The core of a 60 mm omni wheel, which holds two rows of rollers between itself and two side plates. The datum is the wheel's middle plane and axis.

- Five rollers a row, 72 degrees apart, with the rows 36 degrees out of step. Their steel pins, 2 mm across and 24 mm long, lie tangentially on a 23.3 mm radius in the planes ±7.1 mm.
- Rollers are up to 13.4 mm across and 18.6 mm long, and must spin freely.
- The plates seat at ±7.1 mm. Each has a 7.2 mm central pilot, 1.5 mm long, and five M2 screws midway between its rollers on a 24.6 mm radius, reaching 3.7 mm below the seat.
- The screws go into ISO 4032 nuts, 3.82 to 4 mm across flats and 1.6 mm high, which must stay put while the wheel is turned over.
- Nothing fixed may reach beyond a 29.5 mm radius.
- One roller may carry 4.7 N.
- 8,000 a year, from a tool kept simple.

Splitting each row in the plane of its pins lets them lie in open half grooves, 2.1 mm wide, which a mould forms directly. The body is thus two five-armed stars back to back, 36 degrees apart, moulded in PA6.

Each arm stands in line with a window of the other row. Mould teeth reach through those windows and form the arms' backs, so the tool needs no slides. The nut pockets open the same way, and the nuts are pressed in straight from outside. A pocket is 4.1 mm across flats, with three crush ribs at 3.7 mm that grip even the smallest nut. Its seat lies 1.7 mm under the plate, so the screw passes right through the nut.

The windows, 19 mm wide less draft, leave a roller 0.3 mm of end play. The arms end at 28.7 mm. Pockets from both sides leave a 2 mm web, 1 mm ribs and walls of about 1.8 mm, so the thick middle does not sink.

CAD program (CadQuery, mm):

```python
"""Centre body. Two half stars back to back, half a step apart. It is alike from both sides."""

import math
import cadquery as cq

WHEEL_D = 60
DRAFT = 1
ROOT_R, LEAD_IN = 0.45, 0.4
ROLLERS = 5  # in each of the two rows
ROLLER_STEP = 360 / ROLLERS
ROLLER_D = 13.4
RIM_R, RIM_HALF = 28.7, 1.7
PLATE_T, PLATE_FLAT_R = 7.1, 12.5  # the rows lie twice this thickness apart
ARM_ROOT_R, ARM_BACK_R, ARM_RUN_OUT = 17.8, 45, 0.4  # the crowned backs of the body's arms
WINDOW_W, WINDOW_FLOOR, WINDOW_CORNER, WINDOW_CORNER_R = 19, 16.1, 17.5, 0.3
SCREW_R = 24.6
M2_CLEAR = 2.3
NUT_SEAT, NUT_POCKET_AF, NUT_MOUTH_AF = 1.7, 4.1, 4.5  # keeps an ISO 4032 M2 nut from turning, and widens below it as a lead-in
NUT_RIB_D, NUT_RIB_AF = 1, 3.7  # three crush ribs grip the nut, which is 3.82 to 4 across flats
GROOVE_D, GROOVE_L = 2.1, 24.4
WALL, WEB_T, RIB_T, POCKET_R, POCKET_CORNER_R = 1.8, 2, 1, 20.6, 0.8  # coring of the mouldings
PILOT_D = 7.2
PILOT_PLAY = 0.2
NUTS = {2: (4, 1.6), 3: (5.5, 2.4)}  # hexagons of ISO 4032 and ISO 10511
M2 = 2
PIN_R = (WHEEL_D - ROLLER_D) / 2

# the arc of a window's floor, and the centres of the arcs in its corners
FLOOR_SAG = WINDOW_CORNER - WINDOW_FLOOR
FLOOR_R = ((WINDOW_W / 2) ** 2 + FLOOR_SAG**2) / (2 * FLOOR_SAG)
FLOOR_X = WINDOW_FLOOR + FLOOR_R
CORNER_Y = WINDOW_W / 2 - WINDOW_CORNER_R
CORNER_X = FLOOR_X - math.sqrt((FLOOR_R - WINDOW_CORNER_R) ** 2 - CORNER_Y**2)


def drafted(outline, height):
    """An outline on z = 0, extruded upward and narrowing by the draft."""
    lean = height * math.tan(math.radians(DRAFT))
    top = outline(lean).translate(cq.Vector(0, 0, height))
    return cq.Workplane(obj=cq.Solid.makeLoft([outline(0), top], True))


def around(tool, radius=0, start=0):
    """One copy of the tool for each roller of a row."""
    return (
        cq.Workplane("XY")
        .polarArray(radius, start, 360, ROLLERS)
        .eachpoint(lambda loc: tool.val().moved(loc))
    )


def window_outline(inset):
    """A window on the x axis, made smaller by inset."""
    side = WINDOW_W / 2 - inset
    floor = cq.Vector(FLOOR_X, 0)
    end = floor + (cq.Vector(CORNER_X, CORNER_Y) - floor).normalized() * (FLOOR_R - inset)
    return (
        cq.Workplane("XY")
        .moveTo(WHEEL_D, side)
        .lineTo(CORNER_X, side)
        .tangentArcPoint((end.x, end.y), relative=False)
        .tangentArcPoint((end.x, -end.y), relative=False)
        .tangentArcPoint((CORNER_X, -side), relative=False)
        .lineTo(WHEEL_D, -side)
        .close()
        .val()
    )


def pocket_outline(ring_r, inset):
    """The mouth of the pocket on the x axis, with rounded corners, made smaller by inset."""
    turn = math.radians(ROLLER_STEP / 2)
    along = cq.Vector(math.cos(turn), math.sin(turn))  # the middle of the next window
    across = cq.Vector(math.sin(turn), -math.cos(turn))

    # centres of the arcs
    beside = RIB_T / 2 + POCKET_CORNER_R
    floor = along * FLOOR_X
    corner = along * CORNER_X + across * CORNER_Y
    at_hub = along * math.sqrt((ring_r + POCKET_CORNER_R) ** 2 - beside**2) + across * beside
    to_floor = math.sqrt((FLOOR_R + WALL + POCKET_CORNER_R) ** 2 - beside**2)
    at_floor = along * (FLOOR_X - to_floor) + across * beside
    reach, gap = POCKET_R - POCKET_CORNER_R, WINDOW_CORNER_R + WALL + POCKET_CORNER_R
    away = corner.Length
    angle = math.atan2(corner.y, corner.x) - math.acos(
        (away**2 + reach**2 - gap**2) / (2 * away * reach)
    )
    at_rim = cq.Vector(reach * math.cos(angle), reach * math.sin(angle))

    # points where the arcs and ribs meet, from the hub outward
    round_r = POCKET_CORNER_R - inset
    wall_r = FLOOR_R + WALL + inset
    hub_end = at_hub.normalized() * (ring_r + inset)
    rib_start = at_hub - across * round_r
    rib_end = at_floor - across * round_r
    side = [
        rib_end,
        floor + (at_floor - floor).normalized() * wall_r,
        floor + (corner - floor).normalized() * wall_r,
        corner + (at_rim - corner).normalized() * (WINDOW_CORNER_R + WALL + inset),
        at_rim.normalized() * (POCKET_R - inset),
    ]
    other_side = [cq.Vector(p.x, -p.y) for p in reversed(side)]

    outline = cq.Workplane("XY").moveTo(rib_start.x, rib_start.y).lineTo(rib_end.x, rib_end.y)
    for point in side[1:] + other_side:
        outline = outline.tangentArcPoint((point.x, point.y), relative=False)
    return (
        outline.lineTo(rib_start.x, -rib_start.y)
        .tangentArcPoint((hub_end.x, -hub_end.y), relative=False)
        .tangentArcPoint((hub_end.x, hub_end.y), relative=False)
        .tangentArcPoint((rib_start.x, rib_start.y), relative=False)
        .close()
        .val()
    )


def floor_edge(edge):
    """True where a pocket's side wall meets its floor."""
    middle = edge.positionAt(0.5)
    return middle.z > PLATE_T / 2 and abs(math.hypot(middle.x, middle.y) - PLATE_FLAT_R) > 0.05


def pocket(ring_r, room):
    """A cored pocket between the hub ring, the ribs and the window walls. It opens on z = 0 and reaches as deep as room."""
    core = drafted(lambda inset: pocket_outline(ring_r, inset), PLATE_T + 1).intersect(room)
    return core.edges().filter(floor_edge).fillet(ROOT_R)


def dome(wall):
    """A plate's outside, flat in the middle and crowned toward the rim, less a wall."""
    rim = (RIM_R - RIM_HALF * math.tan(math.radians(DRAFT)), RIM_HALF)
    return (
        cq.Workplane("YZ")
        .moveTo(0, PLATE_T)
        .lineTo(PLATE_FLAT_R, PLATE_T)
        .tangentArcPoint(rim, relative=False)
        .lineTo(RIM_R, 0)
        .lineTo(RIM_R, -PLATE_T)
        .lineTo(0, -PLATE_T)
        .close()
        .revolve(360, (0, 0, 0), (0, 1, 0))
        .translate((0, 0, -wall))
    )


def taper_bore(diameter, height):
    """A cored hole of that diameter at z = 0, which widens upward by half the draft."""
    wide = diameter / 2 + height * math.tan(math.radians(DRAFT / 2))
    return cq.Workplane(obj=cq.Solid.makeCone(diameter / 2, wide, height))


def arm_back():
    """All that lies above the sloping backs of one row's arms in the centre body."""
    root, tip = (ARM_ROOT_R, 0), (RIM_R + ARM_RUN_OUT, PLATE_T - RIM_HALF + ARM_RUN_OUT / 2)
    return (
        cq.Workplane("XZ")
        .moveTo(*root)
        .radiusArc(tip, -ARM_BACK_R)
        .lineTo(tip[0], 2 * PLATE_T)
        .lineTo(0, 2 * PLATE_T)
        .lineTo(0, 0)
        .close()
        .revolve(360, (0, 0, 0), (0, 1, 0))
    )


def nut_pocket():
    """Opens downward from the nut's seat on z = 0. Its mouth is widened, and three ribs with ramps grip the nut."""
    nut_h, flare = NUTS[M2][1], (NUT_MOUTH_AF - NUT_POCKET_AF) / 2
    to_corner = 1 / math.cos(math.radians(30))
    mouth = (
        cq.Workplane("XY", origin=(0, 0, -nut_h))
        .polygon(6, NUT_MOUTH_AF * to_corner)
        .extrude(nut_h + NUT_SEAT - PLATE_T)
        .faces(">Z")
        .edges()
        .chamfer(flare)
    )
    seat = cq.Workplane("XY").polygon(6, NUT_POCKET_AF * to_corner).extrude(-nut_h)
    rib = (
        cq.Workplane("XZ")
        .polyline(
            [
                (0, 0),
                (NUT_RIB_D / 2, 0),
                (NUT_RIB_D / 2, LEAD_IN - nut_h),
                (NUT_RIB_D / 4, -nut_h),
                (0, -nut_h),
            ]
        )
        .close()
        .revolve(360, (0, 0, 0), (0, 1, 0))
    )
    ribs = (
        cq.Workplane("XY")
        .polarArray((NUT_RIB_AF + NUT_RIB_D) / 2, 30, 360, 3)
        .eachpoint(lambda loc: rib.val().moved(loc))
    )
    return mouth.union(seat).cut(ribs).rotate((0, 0, 0), (0, 0, 1), 30)


def into_seat(tool):
    return tool.rotate((0, 0, 0), (1, 0, 0), 180).translate((0, 0, PLATE_T))


def half_body():
    """The side of the centre body that carries one row, from the wheel's middle on z = 0 up to the plate's seat."""
    lean = PLATE_T * math.tan(math.radians(DRAFT))
    window = into_seat(drafted(window_outline, PLATE_T + 1))
    core = into_seat(pocket(PILOT_D / 2 + WALL, dome(WEB_T / 2)))
    groove = (
        cq.Workplane("XZ", origin=(0, 0, PLATE_T))
        .circle(GROOVE_D / 2)
        .extrude(GROOVE_L / 2, both=True)
    )
    nut = nut_pocket().translate((0, 0, PLATE_T - NUT_SEAT))
    screw = cq.Workplane("XY", origin=(0, 0, PLATE_T)).circle(M2_CLEAR / 2).extrude(-NUT_SEAT)
    return (
        cq.Workplane(obj=cq.Solid.makeCone(RIM_R + lean, RIM_R, PLATE_T))
        .cut(around(window, start=ROLLER_STEP / 2))
        .intersect(arm_back())
        .cut(around(core))
        .cut(around(groove, PIN_R, ROLLER_STEP / 2))
        .cut(around(nut, SCREW_R))
        .cut(around(screw, SCREW_R))
        .cut(taper_bore(PILOT_D + PILOT_PLAY / 2, PLATE_T))
    )


half = half_body()
other_row = half.rotate((0, 0, 0), (1, 0, 0), 180).rotate((0, 0, 0), (0, 0, 1), ROLLER_STEP / 2)

result = half.union(other_row)
```
